Please design the removable cover for the open end of a robot arm's shoulder link. The datum is the link's flat rim, on the joint's axis. The link is 51 mm in radius there. From 10 mm past the axis toward the arm's tube, the rim leaves the flat and climbs in an arc of 87 mm radius until it runs out on top of the tube, about 70 mm from the axis.

Three blind M3 threads, 7.5 mm deep, lie in the link at 40.5 mm behind the axis, and at 50 mm ahead of it and 24 mm to each side. All three open level with the flat; the front two are in bosses inside the link, some 10 mm below the arc. Plugs on a circuit board stand 7 mm above the rim, with leads bending over them.

People see and touch this surface, and technicians take it off to reach the board. It must stand cleaning and light knocks. 400 a year.

A doubly curved skin that continues the link's outline is easy to mould and slow to machine, and PC-ABS takes knocks well. The skin is 2.5 mm thick and the cap 24 mm deep. That puts its ceiling about 21 mm above the rim and leaves some 14 mm over the plugs for the leads.

The lower edge follows the link's flat and arc, with the arc set back 0.5 mm so that paint and casting tolerance do not hold the cap up. Gaskets at this edge and at the screws seal the cap to IP54, so that cleaning does not wet the board; the program leaves them out.

Three bosses carry the screws. Each head bears 14 mm above the rim, sunk 10 mm below the crown, so M3 x 20 screws reach 6 mm into the link. The screw holes widen both ways from that seat. Together with the drafted skin this lets a plain two-plate tool open along the axis without side cores. A shallow 30 mm field marks the crown.

CAD program (FreeCAD, mm):

```python
"""Cap 1, drawn where it sits on its link: the flat rim lies at z = 77, z is the joint's axis and x runs toward the tube."""

import math

import FreeCAD as App
import Part
from FreeCAD import Vector

CLEAR = 3.4  # ISO 273 medium
COUNTERBORE = 6
barrel_r, barrel_m = 45, 4
bolt_r = barrel_r - barrel_m / 2 - 2.5
r, top, rise, length, waist, end_r, tail = 51, 101, 60, 160, 41, 52, 70
CROWN = 5  # fullness of a barrel's end; 2 would be an ellipse
FAN_RUN = 30  # the sections that fan round a link's corner take this much of its tube
CAST_DRAFT = 0.022
CAP_DEPTH, CAP_WALL, CAP_GAP = 24, 2.5, 0.5
CAP_SCREW_Y, CAP_BOSS_D, CAP_SEAT, CAP_RAMP_X = 24, 9, 14, 10
CAP_DISH = (30, 0.5)  # the shallow round field in a cap's crown
cut = top - CAP_DEPTH
fan = 24
deck_end = barrel_r + 11


def polar(radius, angle, z=0):
    return Vector(radius * math.cos(math.radians(angle)), radius * math.sin(math.radians(angle)), z)


def ease(x, a, b):
    t = min(max((x - a) / (b - a), 0), 1)
    return t * t * (3 - 2 * t)


def tube_row(x):
    """Half width, underside and top of a link's tube at x."""
    half = r + (waist - r) * ease(x, 0, 1.5 * r) + (end_r - waist) * ease(x, 1.3 * r, 2.1 * r)
    return half, rise - half, top + (rise + half - top) * ease(x, r, 2 * r)


def in_link(point, wall):
    x, y, z = point.x, point.y, point.z
    half, low, high = tube_row(max(x, 0))
    draft = CAST_DRAFT * abs(z - rise) * (1 - ease(x, r, 2 * r))
    across = math.hypot(min(x, 0), y) / (half - wall - draft)
    if z >= rise:
        n = CROWN + (2 - CROWN) * ease(x, 0, 2 * r)
        return across ** n + ((z - rise) / (high - wall - rise)) ** n < 1
    barrel = r - (wall + CAST_DRAFT * (rise - z))
    return math.hypot(x, y) < barrel or x > 0 and across ** 2 + ((rise - z) / (rise - low - wall)) ** 2 < 1


def reach(start, way, wall):
    """Where a line from inside a link meets its skin."""
    near, far = 0, 100
    while far - near > 1e-4:
        middle = (near + far) / 2
        near, far = (middle, far) if in_link(start + way * middle, wall) else (near, middle)
    return start + way * near


def spline(points, start, end):
    """A cubic edge through points one parameter step apart, with the given end derivatives."""
    last = len(points) - 1
    slopes, ratios = [start], [0]
    for i in range(1, last):
        ratio = 1 / (4 - ratios[-1])
        slopes.append(((points[i + 1] - points[i - 1]) * 3 - slopes[-1]) * ratio)
        ratios.append(ratio)
    slopes.append(end)
    for i in range(last - 1, 0, -1):
        slopes[i] = slopes[i] - slopes[i + 1] * ratios[i]
    after = [p + s * (1 / 3) for p, s in zip(points, slopes)]
    before = [p - s * (1 / 3) for p, s in zip(points, slopes)]
    poles = [points[0], after[0]]
    poles += [after[i] * 2 - before[i + 1] for i in range(1, last)]
    poles += [before[last], points[last]]
    curve = Part.BSplineCurve()
    curve.buildFromPolesMultsKnots(poles, [4] + [1] * (last - 1) + [4], [float(i) for i in range(last + 1)], False, 3)
    return curve.toShape()


def link_section(centre, angle, wall):
    """The outline in a plane that leans by that angle: 0 across the barrel, 90 across the tube."""
    lean = math.radians(angle)
    ways = [Vector(math.cos(lean) * p.x, p.y, -math.sin(lean) * p.x) for p in (polar(1, 11.25 * i) for i in range(32))]
    centre = (reach(centre, ways[0], wall) + reach(centre, ways[16], wall)) * 0.5
    points = [reach(centre, way, wall) for way in ways] * 2

    def slope(i):
        return (points[i + 1] - points[i - 1]) * 0.503

    return Part.Wire([spline(points[i:i + 9], slope(i), slope(i + 8)) for i in (0, 8, 16, 24)])


def link_body(wall=0):
    """One loft from seam to seam, through sections that fan round the inside corner."""
    corner, first = tube_row(r)[1] - 8, r + 8 + FAN_RUN
    sections = []
    for u in (i / fan for i in range(fan)):
        angle = 90 * (u + u ** 2 - u ** 3)
        way = Vector(math.cos(math.radians(angle)), 0, -math.sin(math.radians(angle)))
        pivot = Vector(first - FAN_RUN * (1 - u ** 6), 0, corner * (1 - (1 - u) ** 3))
        centre = pivot - way * min(pivot.x / way.x, (top - pivot.z) / 2 / max(-way.z, 0.01))
        sections.append(link_section(centre, angle, wall))
    steps = round((length - first) / (6 * FAN_RUN / fan))
    sections += [link_section(Vector(first + (length - first) * i / steps, 0, rise), 90, wall) for i in range(steps + 1)]
    return Part.makeLoft(sections, True, False, False, 8)


def cap_zone(gap=0):
    """All that lies above the cap's parting: level over the barrel, curving up along the tube with that gap."""
    y = -(r + 15)
    start = Vector(CAP_RAMP_X - gap, y, cut)
    end = Vector(tail + 3 - gap, y, top + 3)
    run, climb = end.x - start.x, end.z - start.z
    radius = (run ** 2 + climb ** 2) / (2 * climb)
    half = math.atan2(climb, run)
    middle = start + Vector(radius * math.sin(half), 0, radius * (1 - math.cos(half)))
    ramp = Part.Arc(start, middle, end).toShape()
    rest = Part.makePolygon([end, Vector(end.x, y, top + 9), Vector(-r - 5, y, top + 9), Vector(-r - 5, y, cut), start])
    return Part.Face(Part.Wire([ramp] + rest.Edges)).extrude(Vector(0, 2 * (r + 15), 0))


def cap_screws():
    x = deck_end - 6
    return [(-bolt_r, 0), (x, -CAP_SCREW_Y), (x, CAP_SCREW_Y)]


def boss(d, height, place):
    """A moulded boss stands on its tip, with one degree of draft."""
    return Part.makeCone(d / 2, d / 2 + height * math.tan(math.radians(1)), height, place)


def cored_holes(places, depth, seat):
    """Moulded holes for M3 cap screws; they widen both ways from the seat."""
    wide, narrow, draft = COUNTERBORE / 2, CLEAR / 2, math.tan(math.radians(0.8))
    outline = [(0, 1), (wide + draft * (seat + 1), 1), (wide, -seat), (narrow, -seat),
               (narrow + draft * (depth + 1 - seat), -depth - 1), (0, -depth - 1), (0, 1)]
    profile = Part.Face(Part.makePolygon([Vector(x, 0, z) for x, z in outline]))
    tool = profile.revolve(Vector(0, 0, 0), Vector(0, 0, 1), 360)
    tool.rotate(Vector(0, 0, 0), Vector(0, 0, 1), 15)
    return [tool.translated(place) for place in places]


def make_cap():
    """The pale egg-shaped cap of a barrel, on three screws."""
    room = link_body(CAP_WALL).cut([boss(CAP_BOSS_D, top, Vector(x, y, cut - 1)) for x, y in cap_screws()])
    cap = link_body().common(cap_zone(CAP_GAP)).cut(room)
    cap = cap.fuse([boss(CAP_BOSS_D - 2.4, CAP_SEAT, Vector(x, y, cut)) for x, y in cap_screws()[1:]]).removeSplitter()
    cap = cap.cut(Part.makeCone(CAP_DISH[0] / 2, CAP_DISH[0] / 2 + 2, 2, Vector(0, 0, top - CAP_DISH[1])))
    return cap.cut(cored_holes([Vector(x, y, top) for x, y in cap_screws()], top - cut, top - cut - CAP_SEAT))


result = make_cap()
Part.show(result)
```
